Between a valve shaft's collar and the steel housing there has to be a ring that lets the shaft turn without galling. It sits on the vacuum side.

- Datum: the housing's thrust face, at the end of a 21 mm counterbore. A 15 mm hole continues beyond it.
- The shaft's journal is 14.45 mm. Its 20 mm collar comes up to 3 mm from the datum.
- The nut outside pulls the collar against the ring with about 280 N as fitted at 20 °C. The operator also loads the shaft sideways.
- Beyond the hole lies an O-ring's groove. Gas there must be able to escape past the ring into the valve.
- It runs dry, from -26 to 150 °C, and must give off nothing harmful in vacuum, zinc included.
- The fitter should not be able to put it in wrongly.
- 1,000 pieces a year.

Bronze or brass may bring zinc, and PTFE would creep under a steady thrust. PEEK does neither to a degree that matters here and runs dry on steel, so the ring is turned and parted from PEEK rod.

It fills the 3 mm between housing and collar. About 125 mm² bears on the collar, so 280 N gives only 2.2 MPa as fitted. From 20 to 150 °C PEEK outgrows steel by about (55 - 16) × 10⁻⁶ × 130 = 0.0051. The steel holds back this growth in the ring's thickness, which adds at most 0.0051 × 3,500 = 18 MPa. The 20 MPa in all is about half of PEEK's strength at that heat.

The bore is 14.5 mm, with 0.05 mm of play on the journal, which keeps the shaft well clear of the 15 mm hole. The outside is 20.8 mm, which gives 0.2 mm of play in the counterbore. A ring fitted with its groove toward the housing vents only through that play. From 20 to 150 °C PEEK outgrows the steel counterbore by about 0.0051 × 20.8 = 0.11 mm, so a play of 0.1 mm would be used up and the O-ring's gas shut in. The growth held back in the thickness also spreads the ring by up to 0.4 × 0.0051 × 20.8 = 0.04 mm, so about 0.05 mm of the 0.2 mm is left at 150 °C. With the play inside and outside the ring, the shaft can move 0.125 mm off centre, and the 15 mm hole is 0.275 mm away.

A groove 2 mm wide and 0.5 mm deep runs right across one face. It lets gas from the O-ring's side out into the valve whichever way up the ring is fitted. All round edges are broken by 0.3 mm.

CAD program (CadQuery, mm):

```python
"""Lower bearing. Z = 0 is the grooved face, drawn against the collar; the housing's thrust face is at Z = 3."""

import cadquery as cq

EDGE = 0.3
THRUST_D = 21
GUIDE_BORE = 14.5
GROWTH_PLAY = 0.2  # in the counterbore; 0.1 would close at 150 C
LOWER_D, LOWER_T, LOWER_VENT_W, LOWER_VENT_DEPTH = THRUST_D - GROWTH_PLAY, 3, 2, 0.5

bearing = (
    cq.Workplane("XY")
    .circle(LOWER_D / 2)
    .circle(GUIDE_BORE / 2)
    .extrude(LOWER_T)
    .edges("%CIRCLE")
    .chamfer(EDGE)
)

# a groove vents the gland into the cavity, either way up
vent = cq.Workplane("XY").rect(THRUST_D, LOWER_VENT_W).extrude(LOWER_VENT_DEPTH)

result = bearing.cut(vent)
```
